A drone's thin top shell is screwed down round its rim, and at four places on the flanks a bracket inside the lower shell receives the screw. Here is the geometry, from the inner top edge of the lower shell:

- The wall leans inward as it goes down, 1 mm in every 9.3 mm.
- A flange ring is bonded inside the rim. It reaches 16.4 mm inward, and its underside is 3 mm down.
- The screw, M5, crosses the top shell's inner face 29 mm inward and 27 mm up. There the shell slopes down toward the outside at 27°, and the screw stands square to it.

The screw pulls with up to 200 N, mostly from a sealing gasket. The shell comes off for battery changes, so the thread must last. The lower shell is ABS and may not be drilled here. 80 a year.

With no holes allowed, the bracket is glued to the wall. Glue peels easily, so the bracket also hooks under the flange ring, which takes the upward pull directly. The glued face follows the wall's lean from 3 to 60 mm below the rim, and is 18 mm wide: 1026 mm².

From there an arm passes under the ring, and a post rises inboard of it to a pad tilted 27°, square to the screw. The pad stops 0.2 mm short of the shell, so tightening draws the shell down and squeezes the gasket before the two meet. Post and pad are 14 mm wide. The arm gets deeper toward the wall, as the bending does.

The ring can't stop the bracket tilting, though. The screw's line passes 49 mm from the middle of the glued face, so 200 N levers with 9.8 N m, of which the ring takes at most 2.3 N m. The other 7.5 N m, on a section modulus of 18 × 57² / 6 = 9750 mm³, pulls the face's lower end off the wall with about 0.8 N/mm². That is why the face reaches so far down: if it ended at 35 mm, the pull would be about 2 N/mm², too much to ask of glue on nylon under a lasting pull.

A 6 mm hole, 10 mm deep, takes a heat-set M5 insert, which outlasts a thread cut in plastic. The hole leans inboard with the screw while the post stands upright, so with the pad centred on the screw, the 4 mm of plastic beside the hole would be gone 8 mm down, at the insert's end. The post's inboard face therefore stands 4 mm further inboard, which leaves 3 mm at the hole's bottom. Printing in PA12 gives the odd angles without a tool. The bracket is symmetrical, so one shape fits all four places.

The part in CadQuery (millimetres):

```python
"""Flank bracket."""

import math
import cadquery as cq

BODY_A, BODY_B = 425, 820  # half width and half length at the shoulder
BELLY_A = 390
BELLY_H = 330
BELLY_WALL = 3
GASKET_FITTED = 2.7
FLANGE_T = 3
RIM_SCREW_AT, RIM_SCREW_IN = (12, 38, 68), 29  # degrees round each quarter of the oval; the thin top shell is screwed down
BRACKET_W, BRACKET_T, BRACKET_DROP, BRACKET_PAD, BRACKET_SEAT = 18, 5, 60, 14, 0.2  # the long drop keeps the glue from peeling
BRACKET_BACK = 4.5  # the pad goes so much further inboard, where the insert's hole leans
DOME_H, DOME_R, DOME_WALL, SHOULDER_H, DOME_DRAFT = 96, 900, 2.8, 12, 10
LEDGE_A = 215
BOND = 0.2
INSERT_D, INSERT_L = 6, 8  # heat-set, M5


def dome_inside(x, y):
    """The height of the top shell's inner face over a point under its arc, and the outward normal there."""
    shoulder_a = BODY_A - math.tan(math.radians(DOME_DRAFT)) * SHOULDER_H
    run, rise = shoulder_a - LEDGE_A, DOME_H - SHOULDER_H
    chord = math.hypot(run, rise)
    depth = math.sqrt(DOME_R**2 - (chord / 2) ** 2)
    centre_r = (shoulder_a + LEDGE_A) / 2 - depth * rise / chord
    centre_z = (SHOULDER_H + DOME_H) / 2 - depth * run / chord

    # the round dome is stretched along y into an oval one
    stretch = (BODY_B - 1.1 * DOME_WALL) / (BODY_A - DOME_WALL)
    r = math.hypot(x, y / stretch)
    across = r - centre_r
    up = math.sqrt((DOME_R - DOME_WALL) ** 2 - across**2)
    normal = cq.Vector(across * x / r, across * y / (r * stretch**2), up).normalized()
    return centre_z + up, normal


def rim_seat(angle):
    """The pad's plane in the bracket's frame inside the belly's rim, x outward; the wall's lean."""
    side, end = BODY_A - BELLY_WALL, BODY_B - BELLY_WALL
    c, s = math.cos(math.radians(angle)), math.sin(math.radians(angle))
    rim = cq.Vector(side * c, end * s, 0)
    out = cq.Vector(end * c, side * s, 0).normalized()
    screw = rim - out * RIM_SCREW_IN
    height, normal = dome_inside(screw.x, screw.y)
    tilt = math.atan2(normal.dot(out), normal.z)
    up = cq.Vector(math.sin(tilt), 0, math.cos(tilt))
    seat = cq.Vector(-RIM_SCREW_IN, 0, height + GASKET_FITTED)
    pad = cq.Plane(seat - up * BRACKET_SEAT, xDir=(math.cos(tilt), 0, -math.sin(tilt)), normal=up)
    return pad, (BODY_A - BELLY_A) / BELLY_H * rim.dot(out) / side


def rim_bracket(angle):
    """Bonded to the belly's wall and hooked under the rim flange; the top shell is screwed onto its pad."""
    pad, lean = rim_seat(angle)
    inner, outer = (pad.toWorldCoords((x, 0, 0)) for x in (-BRACKET_PAD / 2 - BRACKET_BACK, BRACKET_PAD / 2))
    wall = [(-lean * drop - BOND, -drop) for drop in (BRACKET_DROP, FLANGE_T)]
    bracket = (
        cq.Workplane("XZ")
        .polyline([
            *wall, (outer.x, -FLANGE_T), (outer.x, outer.z), (inner.x, inner.z), (inner.x, -FLANGE_T - BRACKET_T),
            (wall[0][0] - BRACKET_T, -BRACKET_DROP),
        ])
        .close()
        .extrude(BRACKET_W / 2, both=True)
    )
    sides = (
        cq.Workplane("XY", origin=(outer.x, 0, -FLANGE_T))
        .rarray(1, BRACKET_W, 1, 2)
        .box(2 * BRACKET_W, BRACKET_W - BRACKET_PAD, BRACKET_DROP, centered=(True, True, False))
    )
    bore = cq.Workplane(pad).circle(INSERT_D / 2).extrude(-(INSERT_L + 2))
    return bracket.cut(sides).cut(bore)


result = rim_bracket(RIM_SCREW_AT[0])
```
